This piece carries the rear axle of a 210 g toy car. We need 50,000 a year.

Datum: x from the centre plane, y rearward from the axle, z up from a plane 17.7 above the floor. The axle is a straight 2 mm wire at z 1.8, fed in from one side by a child. It turns in two brass eyelets, 2.7 outside and 4 long, whose 4.5 flanges seat at x ±138.5. They go in by hand, under 55 N. The wheels' hubs begin at x ±139.4.

The car's shell sits above z 5, from y -80.4 back. Its four bosses, 4.6 across, end at z 4.4 at (±10.5, -68) and (±8.5, -26), with pilots for 2.3 x 7 screws, heads 4.4.

Each wheel pushes up with about 0.5 N for years. The wire must never rub between its eyelets. The mould may have two side movements.

A plate 5 deep and 277 long sags, so its stiffness has to come from below. The wire needs a channel anyway. I make the channel's two walls, 1.3 thick, into a spar that reaches 5 under the plate in the middle, 3 at x 95 and 0.8 at the tips, where bending fades. 

The channel leaves 1.3 above the wire. I estimate that sag and play take 0.8 of it, and about 1.15 after creep; that needs a long test. A small bridge at the middle guides the wire as it is fed through.

It is moulded in ABS with a 1.3 skin, ribbed underneath. Side cores form the eyelet seats, where three slim ribs crush, so hand force is enough.

Four pads put the screw heads at z 2.8, clear of the floor. Seats 0.6 deep in the top take the shell's bosses, which locate the wing. The chord narrows from 89 to 15.

The part in FreeCAD (millimetres):

```python
"""Wing."""

import math
import FreeCAD as App
import Part
from FreeCAD import Vector

DRAFT = 0.7  # degrees, for the outer walls, the ribs and the keel; pads, seats, bridge and openings are drawn straight
SLOPE = math.tan(math.radians(DRAFT))
WALL = 1.5
CLEARANCE = 2.5
BOSS_D = 4.6
SPIGOT = 0.6  # a boss enters its seat this far
CRUSH = 0.1
RELIEF = 0.1
CRUSH_RIBS = 3
AXLE_Z = 1.8  # the axle's middle above z = 0, the plate's lower edge
EYELET_D = 2.7
WING_H, WING_T, WING_BACK = 5, 1.3, 9
WING_EDGE = [(17.9, -80.4), (18.9, -65), (21.5, -53), (30.8, -37.2), (47.4, -23.4), (70, -13.4), (94, -8.5), (112, -7.2), (138.5, -6.4)]
WING_FRONT, WING_TIP = WING_EDGE[0][1], WING_EDGE[-1][0]
NOTCH_X, NOTCH_Y, NOTCH_W, NOTCH_SILL = 101, -5, 4, 1.6
SEAT_L, PEEP = 4.5, 3  # the eyelet's seat, and the square window behind it
NICK_L, NICK_W, NICK_DEPTH = 1.5, 4.5, 0.8  # in the top of each tip
CHANNEL, CHANNEL_ROOF = 3, 0.9  # the axle's channel: 1.3 free above the wire, of which sag and play take 0.8
KEEL_T, KEEL = 1.3, [(45, 5), (95, 3), (WING_TIP - 0.2, 0.8)]  # its walls are the spar: thickness, and rows of x, depth under the wing
BRIDGE_W, BRIDGE_T, BRIDGE_Z = 4, 1.1, -0.2  # it leads the axle through
WING_SCREWS = [(side * x, y) for x, y in ((10.5, -68), (8.5, -26)) for side in (-1, 1)]
WING_RIB, CROSS_RIB_Y, LONG_RIBS, SPARS = 1.2, -47, (15, 45), (-10, -17)
PAD_D, PAD_Z = 7.4, 2.8


def block(length, width, height, x, y, z):
    """A box with its middle at x, y that stands on z."""
    return Part.makeBox(length, width, height, Vector(x - length / 2, y - width / 2, z))


def drafted_block(length, width, x, y, base, top, slope):
    """A block with its middle at x, y that narrows by the slope from base toward top."""
    outlines = []
    for z in (base, top):
        lean = slope * abs(z - base)
        dx, dy = length / 2 - lean, width / 2 - lean
        corners = [(-dx, -dy), (dx, -dy), (dx, dy), (-dx, dy), (-dx, -dy)]
        outlines.append(Part.makePolygon([Vector(x + u, y + v, z) for u, v in corners]))
    return Part.makeLoft(outlines, True, True)


def ribbed_bore(d, depth):
    """A seat for a smooth round of d that is pushed in by hand, from z = 0 down to depth."""
    radius = d / 2 + RELIEF
    ribs = []
    for i in range(CRUSH_RIBS):  # slim half-round ribs
        angle = math.radians(-90 + i * 360 / CRUSH_RIBS)
        middle = Vector(radius * math.cos(angle), radius * math.sin(angle), -depth)
        ribs.append(Part.makeCylinder(RELIEF + CRUSH / 2, depth, middle))
    return Part.makeCylinder(radius, depth, Vector(0, 0, -depth)).cut(ribs).removeSplitter()


def wedge(left, right, base, top, length=400):
    """A long prism along x, from left to right at its base, that narrows by the draft toward top."""
    lean = SLOPE * abs(top - base)
    corners = [(left, base), (right, base), (right - lean, top), (left + lean, top), (left, base)]
    outline = Part.makePolygon([Vector(-length / 2, y, z) for y, z in corners])
    return Part.Face(outline).extrude(Vector(length, 0, 0))


def wing_outline(inset, z):
    edge = []
    for before, (x, y), after in zip([WING_EDGE[0], *WING_EDGE], WING_EDGE, [*WING_EDGE[1:], WING_EDGE[-1]]):
        way = (Vector(*after) - Vector(*before)).normalize()
        edge.append(Vector(min(x - way.y * inset, WING_TIP - inset), max(y + way.x * inset, WING_FRONT + inset), z))
    other = [Vector(-p.x, p.y, z) for p in edge]
    right, left = Part.BSplineCurve(), Part.BSplineCurve()
    right.interpolate(edge)
    left.interpolate(other[::-1])
    back = Part.makePolygon([
        edge[-1],
        Vector(edge[-1].x, WING_BACK - inset, z),
        Vector(other[-1].x, WING_BACK - inset, z),
        other[-1],
    ])
    front = Part.LineSegment(other[0], edge[0])
    return Part.Wire([right.toShape(), *back.Edges, left.toShape(), front.toShape()])


def wing_openings():
    """What is sunk in from the top: the notches in the leading edges and in the tips, and the window over the axle's bridge."""
    openings = [block(BRIDGE_W, CHANNEL + 0.2, WING_H + 1, 0, 0, BRIDGE_Z)]
    for side in (-1, 1):
        openings.append(block(NOTCH_W, 5, WING_H, side * NOTCH_X, NOTCH_Y - 2.5, NOTCH_SILL))
        openings.append(block(2 * NICK_L, NICK_W, 2 * NICK_DEPTH, side * WING_TIP, 0, WING_H - NICK_DEPTH))
    return openings


lean, deep = SLOPE * WING_H, WING_H - WING_T

# ribbed underside
pocket = Part.makeLoft([wing_outline(WALL - lean / 5, -1), wing_outline(WALL + lean, deep)], True, True)
pocket = pocket.cut(wedge(CROSS_RIB_Y - WING_RIB / 2, CROSS_RIB_Y + WING_RIB / 2, deep, 0))
rib_end = -(CHANNEL + WING_RIB) / 2
for x in LONG_RIBS:
    for side in (-1, 1):
        pocket = pocket.cut(drafted_block(WING_RIB, rib_end - CROSS_RIB_Y, side * x, (rib_end + CROSS_RIB_Y) / 2, deep, 0, SLOPE))
for y in SPARS:
    pocket = pocket.cut(drafted_block(2 * LONG_RIBS[-1], WING_RIB, 0, y, deep, 0, SLOPE))
for x, y in WING_SCREWS:
    pocket = pocket.cut(Part.makeCylinder(PAD_D / 2, deep, Vector(x, y, PAD_Z)))
pocket = pocket.removeSplitter()

# the channel's walls, with the eyelets' seats and the bridge between them
top, lowest = deep + 0.1, -KEEL[0][1] - 1
half = [(x, -depth) for x, depth in KEEL] + [(KEEL[-1][0], top)]
profile = half + [(-x, z) for x, z in reversed(half)]
profile.append(profile[0])
reach = CHANNEL + KEEL_T
keel = Part.Face(Part.makePolygon([Vector(x, -reach, z) for x, z in profile])).extrude(Vector(0, 2 * reach, 0))
keel = keel.common(wedge(-CHANNEL / 2 - KEEL_T, CHANNEL / 2 + KEEL_T, top, lowest))
keel = keel.cut(drafted_block(2 * (WING_TIP - SEAT_L), CHANNEL, 0, 0, top, lowest, -SLOPE))
keel = keel.fuse(block(BRIDGE_W, CHANNEL + 1, BRIDGE_T, 0, 0, BRIDGE_Z - BRIDGE_T)).removeSplitter()

wing = Part.makeLoft([wing_outline(0, 0), wing_outline(lean, WING_H)], True, True)
wing = wing.makeFillet(0.5, [e for e in wing.Edges if e.CenterOfMass.z > WING_H - 0.01])
wing = wing.cut(pocket)
wing = wing.fuse(keel).removeSplitter()
wing = wing.cut(block(2 * (WING_TIP - SEAT_L - 1), CHANNEL - 0.4, WING_T - CHANNEL_ROOF + 0.1, 0, 0, deep - 0.1))
for opening in wing_openings():
    wing = wing.cut(opening)
for x, y in WING_SCREWS:
    wing = wing.cut(Part.makeCylinder(CLEARANCE / 2, 2 * WING_H, Vector(x, y, -WING_H)))
    wing = wing.cut(Part.makeCylinder(BOSS_D / 2 + 0.1, WING_H, Vector(x, y, WING_H - SPIGOT)))
for side in (-1, 1):
    wing = wing.cut(block(PEEP, PEEP - 0.2, 2 * WING_T + 0.2, side * (WING_TIP - SEAT_L - PEEP / 2 - 0.1), 0, WING_H - WING_T - 0.1))
    seat = App.Placement(Vector(side * WING_TIP, 0, AXLE_Z), App.Rotation(Vector(0, 1, 0), side * 90)).toMatrix()
    wing = wing.cut(ribbed_bore(EYELET_D, SEAT_L + 0.5).transformed(seat))
    wing = wing.cut(Part.makeCone(EYELET_D / 2 - 0.05, EYELET_D / 2 + 0.3, 0.35, Vector(0, 0, -0.35)).transformed(seat))

result = wing.removeSplitter()
Part.show(result)
```
